This part stores the energy of a wind-up bath toy.

- Chamber: 17.2 mm across, 4.4 mm high, of soft plastic, closed above and below. Six notches, 3.6 mm wide with rounded lips, run through its wall.
- Arbor: 6.6 mm across, with a step about 1.1 mm deep to pull on, and a ramp behind it. It is pushed in from above, cone first, at any angle.
- Torque: 18 N·mm after five turns, about 11 on average.
- If wound further, the outer end must let go at 24 to 28 N·mm and catch again, without cutting the plastic.
- Warm, soapy water; often left wet. 300,000 a year.

Five turns in so flat a chamber call for a spiral of thin strip. I use 4 x 0.15 mm, 516 mm long, with 0.2 mm free above and below. Each turn adds 190,000 x 4 x 0.15³ / 12 x 2π / 516 = 2.6 N·mm, so five turns add 13; the set given in coiling supplies the rest. At 18 N·mm the stress is 18 x 6 / (4 x 0.15²) = 1,200 MPa. Wound further, the coils lie solid at 5.7 turns, where bending reaches 18 + 0.7 x 2.6 = 19.8 N·mm, or 1,320 MPa; torque beyond that only pulls along the strip. Full-hard 301 yields at about 965 MPa and would take a set, so the strip must be spring-hard 301, with a tensile strength of at least 1,700 MPa. That bears the load and doesn't rust.

The strip fills 77 of the 198 mm² between arbor and wall, so the coils have room to gather.

The inner end is a small hook, bent at 0.7 mm radius, that drops behind the arbor's step. The outer end is rolled through 300° into a curl 1.55 mm across. It sits in a notch and can ride out over the rounded lip, and its cut edge is turned away from the plastic. The last 9 mm of strip before the curl, 60° of the chamber's wall, must be left nearly straight in coiling, at a free radius of 36 mm: this tail presses the curl into a notch even when the coils lie solid, so that it holds and catches again. The torque at which it lets go also depends on friction at the lip, and no sum here shows the 24 to 28 N·mm: measure it on the first springs in their chamber, greased and dry. The strip's edges are deburred so that they don't shave the chamber.

The part in build123d (millimetres):

```python
"""Mainspring, drawn as it lies in the chamber, wound by two turns; its free shape is more open."""

from math import cos, radians, sin
from build123d import *

STRIP_T, STRIP_W, HOOK_R, INNER_HOOK_L, ROLL_TURN = 0.15, 4, 0.7, 0.4, 300
STRIP_EDGE = 0.02  # bought deburred, so that it doesn't shave the chamber's floor and roof
INNER_COIL_R, COIL_STEP, HALF_TURNS = 3.4, 0.19, 27  # a quarter turn more lies on the chamber's wall


def polar(r, angle, about=(0, 0)):
    return about[0] + r * cos(radians(angle)), about[1] + r * sin(radians(angle))


*COILS, LAST_COIL_R = [INNER_COIL_R + COIL_STEP * k for k in range(HALF_TURNS + 1)]
ROLL_AT = (COIL_STEP, LAST_COIL_R + HOOK_R)  # from the arbor


def spring_path():
    """The strip's middle line, from the hook on the arbor clockwise out to the roll in the wall."""
    edges = [Line((COILS[0] - HOOK_R - INNER_HOOK_L, HOOK_R), (COILS[0] - HOOK_R, HOOK_R), mode=Mode.PRIVATE).edge(),
             Edge.make_three_point_arc((COILS[0] - HOOK_R, HOOK_R), polar(HOOK_R, 45, (COILS[0] - HOOK_R, 0)), (COILS[0], 0))]
    x, side = COILS[0], 1
    for r in COILS:
        edges.append(Edge.make_three_point_arc((x, 0), (x - side * r, -side * r), (x - 2 * side * r, 0)))
        x, side = x - 2 * side * r, -side
    edges.append(Edge.make_three_point_arc(*(polar(LAST_COIL_R, turn, (COIL_STEP, 0)) for turn in (180, 135, 90))))
    edges.append(Edge.make_three_point_arc(*(polar(HOOK_R, turn - 90, ROLL_AT) for turn in (0, ROLL_TURN / 2, ROLL_TURN))))
    return Wire(edges)


path = spring_path()
with BuildPart() as part:
    with BuildSketch(Plane(path @ 0 + Vector(0, 0, STRIP_W / 2), x_dir=(0, 0, 1), z_dir=path % 0)):
        RectangleRounded(STRIP_W, STRIP_T, STRIP_EDGE)
    sweep(path=path)

result = part.part
```
